- Clamps the outer rings of two bearings in their block, and backs a rubber stop ring that a carriage runs into.
- Datum: the block's face and the screw axis.
- Seat: 22 mm bore; the outer ring lies 1.4 mm below the face, or up to 1.9 mm if the pair is narrow. The ring's inside is 17.4 mm.
- Four M3 threads in the block on a 22 mm square; about 1 kN a screw.
- Through the middle turn a 12 mm screw and an inner ring of 12.5 mm.
- Stop ring: 23 mm outside, 17 mm bore, bonded on the side away from the bearings; pushed with up to 1,700 N.
- Room: 17 mm below the axis, 18.5 mm above.
- 1,500 a year.

Clamping must work whatever the bearings' width. The spigot is 2 mm long where the ring lies 1.4 mm deep, so the flange stands 0.6 mm off the block, and still 0.1 mm with the narrowest pair. All the screw force goes into the rings.

That force bends the flange, because the screws pull outside the spigot. Steel is three times as stiff as aluminium and keeps the part thin: 4 mm, with 3 mm left under the stop ring's recess.

It is milled from both sides. The flange is 29 mm square with 3 mm corner radii, which fits the room. The spigot is 21.94 mm across for a slip fit. The 18 mm hole clears the inner ring, and the recess, 23.4 mm wide and 1 mm deep, centres the stop ring for bonding.

The part in build123d (millimetres):

```python
"""Retainer. z = 0 is the flange's face toward the bearing block."""

from build123d import *

EDGE = 0.5  # broken edges and lead-ins
SLIP = 0.06  # play of the spigot in the block's bore
CLEAR = {2.5: 2.9, 3: 3.4, 4: 4.5}
JOURNAL_D = 8
FIXED = (JOURNAL_D, 22, 7, 12.5, 17.4)  # 708A
SPIGOT_L = 2
SHOULDER_D = 18  # bears on the outer rings only
RETAINER_W, RETAINER_T, RETAINER_R, RETAINER_SQUARE = 29, 4, 3, 22
BUFFER_D = 23
BUFFER_SUNK = 1
BUFFER_SEAT = BUFFER_D + 0.4


def square(side, u=0, v=0):
    """The four corners of a hole square about (u, v)."""
    return [(u + a * side / 2, v + b * side / 2) for a, b in ((-1, -1), (1, -1), (1, 1), (-1, 1))]


RETAINER_HOLES = square(RETAINER_SQUARE)
DOWN = (Align.CENTER, Align.CENTER, Align.MAX)

with BuildPart() as retainer:
    with BuildSketch():
        RectangleRounded(RETAINER_W, RETAINER_W, RETAINER_R)
    extrude(amount=RETAINER_T)
    Cylinder((FIXED[1] - SLIP) / 2, SPIGOT_L, align=DOWN)
    chamfer(retainer.edges().group_by(Axis.Z)[0], EDGE)
    with Locations((0, 0, RETAINER_T)):
        CounterBoreHole(SHOULDER_D / 2, BUFFER_SEAT / 2, BUFFER_SUNK)
        with Locations(*RETAINER_HOLES):
            Hole(CLEAR[3] / 2)

result = retainer.part
```
